This part carries the stub axle of one wheel on a 15 kg duct robot and closes the end of its axle tube against dust and mist; 40 are needed a year. Measured outward from the gearbox's face, two 10 × 26 × 8 mm bearings stand side by side from 19 to 35 mm, then the wheel hub's 15 mm neck runs to its flange at 45.5 mm, sealed by a 15 × 26 × 7 mm lip seal; inboard, an 18 mm coupling turns up to 17 mm, and the motor's cup has a 35 mm bore that ends at 22 mm, with two opposite M4 radial screws at 15 mm. The tube has a 40 mm bore, is 45 mm outside and ends at 29 mm; the wheel, recessed to 56 mm, begins at 33 mm, and at worst its tread presses with 74 N at 43 mm and scrubs sideways with 59 N at a radius of 50 mm.

The outer bearing takes (74 × 20 + 59 × 50) / 8 = 554 N, which 6061 aluminium bears easily, so alignment and sealing decide the shape. Bearings and seal all have a 26 mm outside, so one bore from 19 mm to the nose takes them in a single chucking. A circlip groove at 35 mm holds the bearings, with the seal outside it.

A 34.96 mm spigot centres the housing in the motor's cup. Its 22 mm bore clears the coupling by 2 mm all round and leaves 6.5 mm of wall for the M4 threads. A 45 mm flange, 3 mm thick, stops against the tube's end and stays 1 mm short of the wheel. Behind it, a groove with a 36.7 mm floor takes a 2 mm O-ring in the 40 mm bore, squeezed to 1.65 mm. The nose is 36 mm across and ends at 44.5 mm, 1 mm from the hub's flange.

The part in CadQuery (millimetres):

```python
"""Bearing housing."""

import cadquery as cq

AXLE_TUBE_D = 45
AXLE_TUBE_END = 29
CARTRIDGE_D = 39.9
CUP_BORE = 35
CUP_L = 22
CARTRIDGE_SCREW_Z = 15
B6000 = (10, 26, 8)
BEARING_Z = 19
CLIP_Z = BEARING_Z + 2 * B6000[2]
CLIP26 = dict(groove=27.2, slot=1.3)  # DIN 472
NOSE_D = 36
NOSE_END = 44.5
CARTRIDGE_RING_Z = 25.3
CARTRIDGE_SCREW_D = 4


def groove(d, floor, z, width):
    """Corners of a groove that starts at z."""
    return [(d, z), (floor, z), (floor, z + width), (d, z + width)]


SPIGOT_FROM = CARTRIDGE_SCREW_Z - 4

# Corners (diameter, z), both lists running toward +z
outside = [
    (CUP_BORE - 0.04, SPIGOT_FROM),
    (CUP_BORE - 0.04, CUP_L),
    (CARTRIDGE_D, CUP_L),
    *groove(CARTRIDGE_D, 36.7, CARTRIDGE_RING_Z - 1.35, 2.7),
    (CARTRIDGE_D, AXLE_TUBE_END),
    (AXLE_TUBE_D, AXLE_TUBE_END),
    (AXLE_TUBE_D, AXLE_TUBE_END + 3),
    (NOSE_D, AXLE_TUBE_END + 3),
    (NOSE_D, NOSE_END),
]
inside = [
    (22, SPIGOT_FROM),
    (22, BEARING_Z),
    (B6000[1], BEARING_Z),
    *groove(B6000[1], CLIP26["groove"], CLIP_Z, CLIP26["slot"]),
    (B6000[1], NOSE_END),
]

housing = (
    cq.Workplane("XZ")
    .polyline([(d / 2, z) for d, z in outside + inside[::-1]])
    .close()
    .revolve(360, (0, 0), (0, 1))
)

# Chamfers: flange, spigot, nose and bearing bore
housing = housing.edges(cq.selectors.RadiusNthSelector(-1)).edges(">Z").chamfer(0.5)
housing = housing.faces("<Z").edges(cq.selectors.RadiusNthSelector(-1)).chamfer(0.5)
housing = housing.faces(">Z").edges(cq.selectors.RadiusNthSelector(-1)).chamfer(0.5)
housing = housing.faces(">Z").edges(cq.selectors.RadiusNthSelector(0)).chamfer(0.6)

# M4 cartridge screws, through the spigot wall on both sides
screws = (
    cq.Workplane("XZ", origin=(0, 0, CARTRIDGE_SCREW_Z))
    .circle(CARTRIDGE_SCREW_D / 2)
    .extrude(CUP_BORE / 2, both=True)
)

result = housing.cut(screws)
```
